- Where: beside a 20 x 3.2 mm coin cell in a hand gauge, between the cell's rim (plus) and the circuit board.
- Datum: the cell's axis, x and y across it, z = 0 on the board's top face.
- The cell drops in from above into a 20.3 mm bay. Its underside, a 17.6 mm pole 0.3 mm high, rests at z = 0.8. The rim's lower edge, at z = 1.1, is rounded by 0.4 mm. The bay's cover holds the cell down.
- The contact has a side pocket: x = −3.3 to 11.8, y = 7.9 to 13.3, up to z = 4.3.
- A gasket 0.8 mm thick covers the pocket's floor, except for a 4 mm square window centred at (9.7, 10.4), where the board is bare.
- Surface solder only; the board's far side is a sensor.
- It should push the cell sideways on the bay's far wall with 1 to 2 N, and must not catch a cell that is being put in.
- 8,000 a year.

The solder window lies 10 mm to one side of the place where the rim is nearest, so the spring becomes a long blade standing on edge. It is 0.3 mm phosphor bronze, blanked, folded up from its foot and nickel-plated.

The foot is 3 mm wide and, with its bend, 2.7 mm long, so it fits the 4 mm window; 1.8 mm of its length lies flat for the solder. The contact does not stand on this foot by itself: its centre of gravity lies about 2.4 mm beyond the foot's edge, toward the free end. The 4 mm window has no room for a foot that reaches so far, and the gasket leaves none for a second leg, so the contact is soldered in a jig. The jig is located on the board, grips the blade and holds the foot flat until the solder has set. It also sets the blade's distance from the cell, on which the push depends. The blade reaches 13 mm back along the pocket. Its lower edge starts about 1.2 mm above the board, so it swings clear of the 0.8 mm gasket.

The blade leans away from the cell by 28°. Its top stands clear of the rim, and a cell coming down slides along the slope and pushes it aside. The slope also lifts the cell with about half the sideways push, 0.5 to 1.1 N, which the cover has to hold. Past a 3.5 mm root the blade is set 1° toward the cell. Its lower edge then stands about 0.6 mm inside the rim of a 20 mm cell lying on the far wall, so the cell always bends it back. The force has to be checked on samples. The free end's corners are rounded by 0.5 mm.

CAD program (FreeCAD, mm):

```python
"""Plus contact. A foot along +y, and a blade that reaches along -x to the cell's rim; it leans back to the bay's wall to lead the cell in.

The origin is at (11.2, 8.9, 0) from the brief's datum; the axes run the same way."""

import FreeCAD as App
import Part
from FreeCAD import Vector
from math import cos, radians, sin, tan

BLADE_L, BLADE_LOW, BLADE_H, BLADE_FOOT, BLADE_LEAN, CONTACT_R = 13, 1.3, 4.2, 3, 28, 0.5
BLADE_T, BLADE_R, BLADE_ROOT, BLADE_SET = 0.3, 0.6, 3.5, 1  # beyond its root the blade is set toward the cell

half, arm = BLADE_T / 2, BLADE_L - BLADE_ROOT

# foot and root, bent up from the floor, in (y, z)
s, c = sin(radians(BLADE_LEAN)), cos(radians(BLADE_LEAN))
top_y, top_z = BLADE_H * s, half + BLADE_H * c
outer_r = BLADE_R + BLADE_T
bend_a = radians((90 - BLADE_LEAN) / 2)
bend_y = (BLADE_R + half) / tan(bend_a)
floor = Part.makePolygon([
    Vector(0, bend_y, BLADE_T),
    Vector(0, BLADE_FOOT, BLADE_T),
    Vector(0, BLADE_FOOT, 0),
    Vector(0, bend_y, 0),
])
outer_bend = Part.Arc(
    Vector(0, bend_y, 0),
    Vector(0, bend_y - outer_r * cos(bend_a), outer_r - outer_r * sin(bend_a)),
    Vector(0, bend_y - outer_r * c, outer_r + outer_r * s),
).toShape()
root = Part.makePolygon([
    Vector(0, bend_y - outer_r * c, outer_r + outer_r * s),
    Vector(0, top_y - half * c, top_z + half * s),
    Vector(0, top_y + half * c, top_z - half * s),
    Vector(0, bend_y - BLADE_R * c, outer_r + BLADE_R * s),
])
inner_bend = Part.Arc(
    Vector(0, bend_y - BLADE_R * c, outer_r + BLADE_R * s),
    Vector(0, bend_y - BLADE_R * cos(bend_a), outer_r - BLADE_R * sin(bend_a)),
    Vector(0, bend_y, BLADE_T),
).toShape()
foot = Part.Face(Part.Wire([floor, outer_bend, root, inner_bend])).extrude(Vector(-BLADE_FOOT, 0, 0))

# blade, drawn across the slope
slope = App.Placement(Vector(0, BLADE_LOW * s, half + BLADE_LOW * c), App.Rotation(Vector(1, 0, 0), -BLADE_LEAN))
set_s, set_c = sin(radians(BLADE_SET)), cos(radians(BLADE_SET))
set_r = 4 * CONTACT_R
set_x = -BLADE_ROOT + set_r * tan(radians(BLADE_SET / 2))
tip_x, tip_y = -BLADE_ROOT - arm * set_c, -arm * set_s
set_centre = Vector(set_x, -set_r, 0)
straight = Part.makePolygon([
    Vector(set_x, -half, 0),
    Vector(0, -half, 0),
    Vector(0, half, 0),
    Vector(set_x, half, 0),
])
outer_set = Part.makeCircle(set_r + half, set_centre, Vector(0, 0, 1), 90, 90 + BLADE_SET)
tip = Part.makePolygon([
    Vector(set_x - (set_r + half) * set_s, -set_r + (set_r + half) * set_c, 0),
    Vector(tip_x - half * set_s, tip_y + half * set_c, 0),
    Vector(tip_x + half * set_s, tip_y - half * set_c, 0),
    Vector(set_x - (set_r - half) * set_s, -set_r + (set_r - half) * set_c, 0),
])
inner_set = Part.makeCircle(set_r - half, set_centre, Vector(0, 0, 1), 90, 90 + BLADE_SET)
reach = Part.Face(Part.Wire([straight, outer_set, tip, inner_set])).extrude(Vector(0, 0, BLADE_H - BLADE_LOW))
reach.Placement = slope

blade = foot.fuse(reach).removeSplitter()
tip_edges = [e for e in blade.Edges if abs(e.Length - BLADE_T) < 1e-4 and e.CenterOfMass.x < -arm]
result = blade.makeFillet(0.5, tip_edges)
Part.show(result)
```
